Design the holder for a free-rolling 8 mm plastic ball that supports the nose of a light indoor robot. It sits in a 12.4 mm round hole in a 3 mm acrylic plate. Measure from the plate's top face, on the hole's axis: the ball's centre is 8 mm below, and the floor 12 mm below. There is 10 mm of free height above the plate, and 9 mm of free radius under it.

The ball pushes up with 12 N when someone leans on the robot, and harder after a drop. It must stay in when the robot is lifted, yet come out for cleaning, since the track's dust collects round it. Fitting should take seconds and no loose hardware. We need 1,200 a year, and a small mould is affordable.

A moulded PP cup can flex enough to snap both into the plate and over the ball, so it needs no screws. It goes in from below until its 13.6 mm flange bears on the plate, and the ball's load then presses it home. Two barbs catch the top face by 0.25 mm each. A window under each barb frees the thin tube from its floor, so that it can spring oval on the way in.

The socket's bore is 8.2 mm, 0.1 mm clear round the ball. Two lips narrow the mouth to 7.7 mm and hold the ball by 0.15 mm a side. The ball runs against a domed seat 1.2 mm thick, and a 2 mm hole in the dome lets a pin push it out.

The rim ends 10.2 mm below the plate's top face, so 1.8 mm of ball stands out. One degree of draft frees the long walls from the mould.

CAD program (CadQuery, mm):

```python
"""Caster cup."""

import math
import cadquery as cq

PLATE_T = 3
DRAFT, MOULD_FILLET = 1, 0.35
CUP_D = 12.2
CUP_TOP = 5.3
CUP_WALL = 0.8
CUP_FLANGE_D, CUP_FLANGE_T = 13.6, 1
BARB_H, BARB_Z, BARB_LAND, BARB_RAMP, BARB_ANGLE = 0.35, 0.2, 0.3, 4.2, 20  # two snap over the plate's top face
CUP_WINDOW_W = 9.6  # inside the plate, under each barb: it frees the tube from its floor, so that it springs oval
SOCKET_D, SOCKET_BORE, SOCKET_RIM_Z = 9.8, 8.2, -10.2
SOCKET_MOUTH, LIP_Z, LIP_LAND, LIP_RAMP, LIP_ANGLE = 7.7, -9.5, 0.2, 0.7, 30  # two lips keep the ball; the socket springs oval to pass it
SEAT_T, SEAT_ANGLE, PUSH_HOLE = 1.2, 45, 2  # domed seat of the ball, and a hole to push it out for cleaning
BALL_D, BALL_Z = 8, -8
SEAT_Z = BALL_Z - (SOCKET_BORE - BALL_D) / 2  # the centre of the seat's sphere


def cup_catches(section, angle):
    """A section (radius, z), swept through an angle at +x and at -x."""
    sector = (
        cq.Workplane("XZ")
        .polyline(section)
        .close()
        .revolve(angle, (0, 0, 0), (0, 1, 0))
        .rotate((0, 0, 0), (0, 0, 1), -angle / 2)
    )
    return sector.union(sector.rotate((0, 0, 0), (0, 0, 1), 180))


def cup_bore_radius(z):
    return CUP_D / 2 - CUP_WALL - math.tan(math.radians(DRAFT)) * (CUP_TOP - z)


def seat_point(radius, angle):
    """A point (radius, z) of a sphere about the seat's centre, at an angle from the axis."""
    return radius * math.sin(math.radians(angle)), SEAT_Z + radius * math.cos(math.radians(angle))


r, socket, mouth, hole = CUP_D / 2, SOCKET_BORE / 2, SOCKET_MOUTH / 2, PUSH_HOLE / 2
lean, shoulder, dome = math.tan(math.radians(DRAFT)), -PLATE_T - CUP_FLANGE_T, socket + SEAT_T
seat_edge = seat_point(socket, SEAT_ANGLE)
roof = seat_edge[1]
floor = roof + SEAT_T
seat_top = (hole, SEAT_Z + math.sqrt(socket**2 - hole**2))
dome_top, dome_foot = (hole, SEAT_Z + math.sqrt(dome**2 - hole**2)), (math.sqrt(dome**2 - (floor - SEAT_Z) ** 2), floor)
floor_corner, ledge = (socket, floor), (socket + 0.1, -PLATE_T)
neck, roof_corner = (SOCKET_D / 2 + lean * (shoulder - SOCKET_RIM_Z), shoulder), (socket - lean * (roof - BALL_Z), roof)

outline = (
    cq.Workplane("XY")
    .polyline([
        dome_foot,
        floor_corner,
        ledge,
        (cup_bore_radius(-PLATE_T), -PLATE_T),
        (cup_bore_radius(CUP_TOP), CUP_TOP),
        (r - 0.3, CUP_TOP),
        (r - lean * CUP_TOP, CUP_TOP - 0.4),
        (r, 0),
        (r, -PLATE_T),
        (CUP_FLANGE_D / 2, -PLATE_T),
        (CUP_FLANGE_D / 2, shoulder),
        neck,
        (SOCKET_D / 2, SOCKET_RIM_Z + 0.5),
        (SOCKET_D / 2 - 0.3, SOCKET_RIM_Z),
        (socket + lean * (BALL_Z - SOCKET_RIM_Z), SOCKET_RIM_Z),
        roof_corner,
        seat_edge,
    ])
    .threePointArc(seat_point(socket, 0.6 * SEAT_ANGLE), seat_top)
    .lineTo(*dome_top)
    .threePointArc(seat_point(dome, 0.6 * SEAT_ANGLE), dome_foot)
    .close()
)
near = cq.selectors.NearestToPointSelector
section = (
    cq.Sketch()
    .face(outline.val())
    .vertices(near((*dome_foot, 0)) + near((*floor_corner, 0)) + near((*neck, 0)) + near((*roof_corner, 0)))
    .fillet(MOULD_FILLET)
    .reset()
)
cup = cq.Workplane("XZ").placeSketch(section).revolve(360, (0, 0, 0), (0, 1, 0))

# the windows, to both sides of the seat
windows = (
    cq.Workplane("XY")
    .box(CUP_FLANGE_D, CUP_WINDOW_W, PLATE_T + BARB_Z)
    .edges("|X")
    .fillet(MOULD_FILLET)
    .translate((0, 0, (BARB_Z - PLATE_T) / 2))
    .cut(cq.Workplane("XY").cylinder(2 * CUP_TOP, socket))
)

barbs = cup_catches([
    (r - 0.3, BARB_Z),
    (r + BARB_H, BARB_Z),
    (r + BARB_H, BARB_Z + BARB_LAND),
    (r - 0.1, BARB_Z + BARB_LAND + BARB_RAMP),
    (r - 0.3, BARB_Z + BARB_LAND + BARB_RAMP),
], BARB_ANGLE)
lips = cup_catches([
    (socket + 0.2, SOCKET_RIM_Z),
    (socket + 0.2, LIP_Z + LIP_RAMP),
    (socket + 0.1, LIP_Z + LIP_RAMP),
    (mouth, LIP_Z),
    (mouth, LIP_Z - LIP_LAND),
    (socket, SOCKET_RIM_Z),
], LIP_ANGLE)

result = cup.cut(windows).union(barbs).union(lips)
```
